- Links a gripper jaw's hinge shaft to the bar that carries its fingers; one arm near each end of the bar.
- Datum: the shaft's axis, jaw shut, X outward from the sack, Y up.
- Shaft: 25 mm, with a round-ended 8 x 7 x 20 mm key sunk 4 mm into its +X side.
- Bar: 30 mm square, its centre at (80, -166). One M10 thread runs through it level, and the bar must not turn about that screw.
- Nuts on the bar's top leave about 50 mm along the bar for the arm.
- The sack lies inside the bar, so the arm should stay above and outside it.
- Load: 150 N m about the shaft, all on one arm if the jaw jams; 53° of swing for each sack; knocks against pallets.
- Dusty. 1,200 a year.

The arm has to reach down and outward round the sack's shoulder, a flat shape that a laser cuts from S690QL plate in one go. The shaft's hole is then reamed and its keyway broached.

The 25 mm thickness houses the full 20 mm key, and leaves 7 mm each side of the 11 mm bolt hole drilled through the edge. Bending asks for less. A jammed jaw pushes 150 / 0.166 = 900 N at the bar, and the 38 mm wide limb sees 900 x 116 / 6,017 = 17 MPa. The rest is there for knocks.

The keyway sets the steel. With all 150 N m on one arm, the key pushes with 150 / 0.0125 = 12,000 N on a side 3 mm high and 12 mm long between its round ends. That is 333 MPa. S235 of this thickness yields at 225 MPa, so a jam would crush the keyway and leave the arm loose on its shaft. S355 yields at 345 MPa, which leaves only 4% to spare. S690QL yields at 690 MPa, twice what the jam asks, and can still be laser cut, reamed and broached.

At the lower end a step fits the bar's top and outer side. A tab 15 mm thick takes the M10 bolt, and about 20 mm of flat on the bar's top stops it from turning, so one bolt is enough. Round the shaft the arm widens to an 80 mm disc. It is powder coated with the shaft's hole and keyway masked, since the coat would keep the shaft out.

CAD program (CadQuery, mm):

```python
"""Swing arm."""

import cadquery as cq

JAW_BEARING = (25, 47, 12)
SWING_THICK = 25  # S690QL plate: in a jam the key presses the keyway's side with 333 MPa
BAR_SIDE = 30
BAR_OUT = 80
BAR_DOWN = 166
KEY_WIDTH = 8
KEY_HEIGHT = 7
KEY_SUNK = 4
CLEAR = {3: 3.4, 4: 4.5, 5: 5.5, 6: 6.6, 8: 9, 10: 11, 12: 13.5, 16: 17.5, 20: 22}

JAW_JOURNAL = JAW_BEARING[0]


def keyway(shaft):
    return shaft / 2 + KEY_HEIGHT - KEY_SUNK + 0.3


def blend(body, *spots):
    """Rounds the upright edges of a plate that lie nearest to (x, y, radius)."""
    for x, y, radius in spots:
        nearest = cq.selectors.NearestToPointSelector((x, y, SWING_THICK / 2))
        body = body.edges("|Z").edges(nearest).fillet(radius)
    return body


def swing_arm():
    out, face, top = BAR_OUT + BAR_SIDE, BAR_OUT + BAR_SIDE / 2, BAR_SIDE / 2 - BAR_DOWN
    arm = (
        cq.Workplane("XY")
        .polyline([
            (0, 0), (10, 38), (out, -32), (out, top - BAR_SIDE), (face, top - BAR_SIDE),
            (face, top), (out - 38, top), (out - 38, -50), (-4, -30),
        ])
        .close()
        .extrude(SWING_THICK)
    )
    arm = blend(arm, (out, -32, 80), (out, top - BAR_SIDE, 5), (out - 38, top, 2), (out - 38, -50, 44))
    arm = arm.union(cq.Workplane("XY").circle(40).extrude(SWING_THICK))
    return blend(arm, (25, 30, 10), (15, -37, 14))


shaft_hole = cq.Workplane("XY").circle(JAW_JOURNAL / 2).extrude(SWING_THICK)
bolt_hole = (
    cq.Workplane("YZ", origin=(BAR_OUT + BAR_SIDE, -BAR_DOWN, SWING_THICK / 2))
    .circle(CLEAR[10] / 2)
    .extrude(-(BAR_SIDE / 2 + 1))
)
key_slot = cq.Workplane("XY").box(keyway(JAW_JOURNAL), KEY_WIDTH, SWING_THICK, centered=(False, True, False))

result = swing_arm().cut(shaft_hole).cut(bolt_hole).cut(key_slot)
```
